The iron base of a washing robot has a square hand hole in each side, through which a fitter reaches the cables. Design the cover: two per robot, 600 a year. Each hole is 102 mm square in a flat machined pad of 140 mm, with four M6 threads on a 120 mm square about the same centre and none between them. A 2 mm rubber gasket, 55 Shore and 17 mm wide, lies between pad and cover and must be squeezed to 1.6 mm all the way round. Oily cleaner is sprayed at it, and a stray jet can push with about 100 N. The base stands still, so weight hardly matters here.

With screws only at the corners, the cover itself has to press the gasket along 120 mm between them. Stiffness therefore sets the thickness. I use 10 mm mild steel: (10 / 3.04)³ makes it 36 times as stiff as the 3 mm sheet that would do for closely spaced screws, and steel is three times as stiff as aluminium. It weighs 1.5 kg, which does no harm on a fixed base.

The rubber has to be narrower too. A flat band of it 17 mm wide can hardly spread, and takes some 10 MPa to go down to 1.6 mm: 80 kN in all, or 20 kN a screw, where a stainless M6 gives about 7. Even with the corners drawn down, a 6.35 mm plate bows and the middle of each side stays near 2 mm, where it can leak. So I ask the gasket's designer for a 5 mm band of the same rubber, 104 mm square inside and 114 mm outside, with 7 mm outer corner radii. It is stuck to the plate just inside the screws. A stainless washer round each screw, between pad and plate, is the stop: 12 mm across and 1.6 mm thick within 0.05, as a common M6 washer may be 0.2 mm thicker. The fitter greases the washers and the bare pad outside the band, which holds the washers in place and keeps off rust.

That takes about 1.2 kN a screw, and the plate bows by less than 0.05 mm between them. At 6.35 mm it would bow nearly four times as much, and lose up to half of the 0.4 mm squeeze. An M6 x 20 screw reaches 8.4 mm into the iron, which is enough.

The plate is 138 mm square with 9 mm corner radii, so it stays 1 mm inside the pad's edge and covers the full gasket land. Four 6.6 mm holes clear the screws. It is a plain laser blank with no bends or threads, painted against rust. The same piece fits both sides.

The model, in CadQuery:

```python
"""Hand plate."""

import cadquery as cq

HAND_PLATE = 10  # stiff enough to press the gasket between screws at the corners only
LID_SCREW = 6
CLEAR = {4: 4.5, 5: 5.5, 6: 6.6, 8: 9, 10: 11, 12: 13.5}

width, height = 120, 120
land = 9
thickness = HAND_PLATE  # it stands on 1.6 mm washers round its screws, with the gasket band inside them

result = (
    cq.Workplane("XY")
    .box(width + 2 * land, height + 2 * land, thickness, centered=(True, True, False))
    .edges("|Z")
    .fillet(land)
    .faces(">Z")
    .workplane(origin=(0, 0, thickness))
    .rect(width, height, forConstruction=True)
    .vertices()
    .hole(CLEAR[LID_SCREW])
)
```
